Front wall of a narrow wash station, one of eight stations that stand side by side on a machine's deck and should look alike from the front. Their fronts are 55.5, 118 or 243 mm wide, 240 a year in all; this one is 55.5 mm, 30 a year.

Datum: middle of the station's footprint, on the deck; x to the rear.
- The deck has a 6 mm pin at x -233, y 10, standing 8 mm high, and an M4 thread at x -254, y -20. They locate and hold the station, and the screw must be reached from the front.
- Side plates stand at y ±27.75, with M3 screws at (x -240, z 7) and (x -229, z 133). Their front edge is upright at x -247 to z 85, then curves back at R130 to z 140.
- The station's top plate, z 130 to 140, begins at x -222.
- A 4 mm drain tube leaves at y 0, z 60, in a 7 mm bushing.
- Solvent splashes.

All the fronts share one profile and differ only in width, so one extrusion die serves 240 pieces a year. This one is a short end of that section in 6063-T6, faced to 55.5 mm, drilled and tapped.

The section does the work. A 4 mm wall follows the side plates' curve, with eight shallow flutes on the bend. At the bottom it thickens into a foot 13 mm high, which takes the locating pin and the lower side screws. At the top a solid lip, 14 mm deep, takes the upper screws and meets the top plate at x -222. A 4 mm toe runs 12 mm out in front, so the holding screw is driven from above with the station closed.

The pin's hole is 6.1 mm with a 0.5 mm lead-in: the station drops on easily and has only 0.05 mm of play a side. A 7 mm hole takes the drain's bushing.

The model, in CadQuery:

```python
"""Narrow bay front."""

import math
import cadquery as cq

TUBE_BUSH = 7
BAY_L = 494
BAY_H = 140
SLOT_PITCH = 62.5
SIDE_T = 3
BAY_BOW, BAY_TOP_X, BAY_WALL = (55, 130), -222, 4
BAY_PINS, BAY_PIN_Y, BAY_TOE = -233, 10, -259
BAY_FRONT_PORTS = [(-240, 7), (-229, 133)]
TOE_SCREW = (BAY_TOE + 5, -20)
WASH_OUTLET = (0, 60)

slots = 1
inner = (slots * SLOT_PITCH - 1) / 2 - SIDE_T  # half the width between a bay's side plates

x = -BAY_L / 2
rise, radius = BAY_BOW
centre = (x + radius, BAY_H - rise)


def on_bow(r, angle):
    """A point (x, z) on the curve of the front, at an angle (radians) above its upright part."""
    return (centre[0] - r * math.cos(angle), centre[1] + r * math.sin(angle))


inside = radius - BAY_WALL
outer_angle = math.asin(rise / radius)
inner_angle = math.asin((rise - 14) / inside)

front = (
    cq.Workplane("XZ")
    .moveTo(BAY_TOE, 0)
    .lineTo(BAY_TOE, 4)
    .lineTo(x - 1, 4)
    .radiusArc((x, 5), -1)
    if False
    else cq.Workplane("XZ")
    .moveTo(BAY_TOE, 0)
    .lineTo(BAY_TOE, 4)
    .lineTo(x - 1, 4)
    .tangentArcPoint((x, 5), relative=False)
    .lineTo(x, centre[1])
    .threePointArc(on_bow(radius, outer_angle / 2), on_bow(radius, outer_angle))
    .lineTo(BAY_TOP_X, BAY_H)
    .lineTo(BAY_TOP_X, BAY_H - 14)
    .lineTo(*on_bow(inside, inner_angle))
    .threePointArc(on_bow(inside, inner_angle / 2), (x + BAY_WALL, centre[1]))
    .lineTo(x + BAY_WALL, 15)
    .tangentArcPoint((x + BAY_WALL + 2, 13), relative=False)
    .lineTo(-227, 13)
    .lineTo(-227, 0)
    .close()
    .extrude(inner, both=True)
)

# The flutes of a curved front.
ribs = (
    cq.Workplane("XZ")
    .pushPoints([on_bow(radius + 0.5, math.radians(3 * i)) for i in range(8)])
    .circle(1.3)
    .extrude(inner + 1, both=True)
)
front = front.cut(ribs)

# Tapped M3 holes, drawn at the major diameter; a blind one is drilled three pitches deeper.
d, pitch = 3, 0.5
core = (d - pitch) / 2
depth = 8 + 2 * pitch - SIDE_T
drilled = depth + 3 * pitch
tapped = (
    cq.Workplane("XY")
    .polyline([(0, 0), (d / 2, 0), (d / 2, depth), (core, depth), (core, drilled), (0, drilled + 0.6 * core)])
    .close()
    .revolve(360, (0, 0, 0), (0, 1, 0))
)
for px, pz in BAY_FRONT_PORTS:
    near = tapped.translate((px, -inner, pz))
    front = front.cut(near).cut(near.mirror("XZ"))

# Clearance hole of the toe screw
front = front.cut(cq.Workplane("XY").center(*TOE_SCREW).circle(4.5 / 2).extrude(4))

# Pin hole, with a chamfer at its mouth
front = front.cut(cq.Workplane("XY").center(BAY_PINS, BAY_PIN_Y).circle(6.1 / 2).extrude(13))
front = front.edges(cq.selectors.NearestToPointSelector((BAY_PINS, BAY_PIN_Y, 0))).chamfer(0.5)

# Wash outlet
front = front.cut(cq.Workplane("YZ").workplane(offset=x - 6).center(*WASH_OUTLET).circle(TUBE_BUSH / 2).extrude(12))

result = front
```
